A data cable's braid is crimped from outside, and eight delicate signal pairs run through the middle of the crimp. This part goes under the braid, backs up the crimp and keeps its force off the pairs.
- The pairs form a bundle 5.2 mm across, and must pass through freely.
- The outer crimp closes to a hexagon 6.1 mm across flats inside, 8 mm long. The braid must be pinched between it and this part.
- The last 3 mm of the crimp must stay free to squeeze the cable's jacket.
- It is pushed in by hand from the cable's stripped end, and may not cut braid or insulation.
- The crimped joint must hold a pull of 89 N.
- 200,000 a year, indoor use.

The space lies between a 5.2 bundle and a 6.1 hexagon, so the wall must be thin and still resist being crushed. Stainless 304 tube does that better than brass or copper at the same thickness, and is cut to length from drawn stock.

The outside is 5.9, which leaves 0.1 a side under the hexagon's flats for the braid, a hard pinch. A wall of 0.3 gives a 5.3 bore, 0.05 a side round the bundle. The length is 5.0: the 8 mm crimp less the 3 mm kept for the jacket.

It is a plain tube with no flange or slot, so it slides under the braid either way round. Tumbling after the cut takes off the burrs that would harm braid and insulation.

CAD program (CadQuery, mm):

```python
"""Sleeve."""

import cadquery as cq

BODY_END = 65.3
END_WALL = 1.5
ROOM_END = BODY_END - END_WALL
CABLE_Z = 4.0
FERRULE_L = 8.0
SLEEVE_D, SLEEVE_WALL, SLEEVE_L = 5.9, 0.3, 5.0  # the crimp pinches the braid to 0.1 on this sleeve, and the jacket behind it
FERRULE_Y = ROOM_END - FERRULE_L

# it lies under the braid, bears the crimp and keeps it off the pairs
sleeve = (
    cq.Workplane("XZ", origin=(0, FERRULE_Y, CABLE_Z))
    .circle(SLEEVE_D / 2)
    .circle(SLEEVE_D / 2 - SLEEVE_WALL)
    .extrude(-SLEEVE_L)
)

result = sleeve
```
